Job: fix the input ring of an elbow reducer to the cheek of a robot's upper arm. It goes in from outside, after the elbow is in place.

Datum is the reducer's face, distances counted outward. Angles count from the arm's forward side, counterclockwise as seen from outside. The reducer has a 66 mm pilot bore, 2 deep, and eight M4 threads on 77, the first at 22.5°. The cheek has an 88 H7 bore and, 8 mm out from the datum, a seat of 107 mm with eight M4 threads on 97, the first at 36°.

A pulley's 45 mm hub turns in the middle. Its 54 mm rim begins 13 mm out. Its belt runs from 14.8 mm outward and leaves to one side, passing between the cheek's screws but over those of the reducer.

The joint's peak torque is 127 N m, in both directions. Dry, enclosed. 400 a year.

Reducer and cheek must share one axis, so both pilots belong on one turned piece: 66 mm, standing 1.8 mm into the reducer, and 88 mm in the cheek, each with 0.04 mm of play. I turn it from 7075-T6 bar and then drill it.

The pulley's rim allows less than 13 mm; I use 12. The outer rim that lies on the cheek's seat is then 4 mm thick and 106 across. The bore is 54 mm and clears the turning hub by 4.5 mm all round.

M4 heads on the outer face would reach 16 mm, into the belt. The reducer's screws are therefore counterbored 4.5 mm deep and end below the face. The cheek's screws can stand proud, since the belt passes between them.

At 4.5 kN a screw and a friction of 0.15, the inner circle holds 8 × 4,500 × 0.15 × 0.0385 = 208 N m against 127. The outer one has the longer lever.

The part in CadQuery (millimetres):

```python
"""J3 flange, between the elbow reducer and the upper arm's cheek. z = 0 is the reducer's face, and outward is -Z."""

import cadquery as cq

FIT = 0.04
LEAD_IN = 0.5
CLEARANCE_M4 = 4.5
HAT_25_RING_PCD, HAT_25_PILOT = 77, 66
J3_FLANGE_D, J3_FLANGE_PILOT, J3_FLANGE_PCD, J3_FLANGE_STEP, J3_FLANGE_THICK, J3_FLANGE_BORE = 106, 88, 97, 8, 12, 54
J3_FLANGE_TURN = 36

bore_r = J3_FLANGE_BORE / 2
flange_r = J3_FLANGE_D / 2
arm_pilot_r = (J3_FLANGE_PILOT - FIT) / 2
reducer_pilot_r = (HAT_25_PILOT - FIT) / 2
top = 1.8

# The turned outline (r, z), with its lead-ins
profile = [
    (bore_r, -J3_FLANGE_THICK + LEAD_IN),
    (bore_r + LEAD_IN, -J3_FLANGE_THICK),
    (flange_r - LEAD_IN, -J3_FLANGE_THICK),
    (flange_r, -J3_FLANGE_THICK + LEAD_IN),
    (flange_r, -J3_FLANGE_STEP),
    (arm_pilot_r, -J3_FLANGE_STEP),
    (arm_pilot_r, -LEAD_IN),
    (arm_pilot_r - LEAD_IN, 0),
    (reducer_pilot_r, 0),
    (reducer_pilot_r, top - LEAD_IN),
    (reducer_pilot_r - LEAD_IN, top),
    (bore_r + LEAD_IN, top),
    (bore_r, top - LEAD_IN),
]
flange = cq.Workplane("XZ").polyline(profile).close().revolve(360, (0, 0), (0, 1))

# Clearance holes under screw heads, drilled from the outward face
outward = cq.Plane(origin=(0, 0, -J3_FLANGE_THICK), xDir=(1, 0, 0), normal=(0, 0, -1))
flange = (
    flange.copyWorkplane(cq.Workplane(outward))
    # reducer
    .polarArray(HAT_25_RING_PCD / 2, 22.5, 360, 8)
    .cboreHole(CLEARANCE_M4, 7.5, J3_FLANGE_THICK - 7.5)
    # arm
    .copyWorkplane(cq.Workplane(outward))
    .polarArray(J3_FLANGE_PCD / 2, J3_FLANGE_TURN, 360, 8)
    .hole(CLEARANCE_M4)
)

result = flange
```
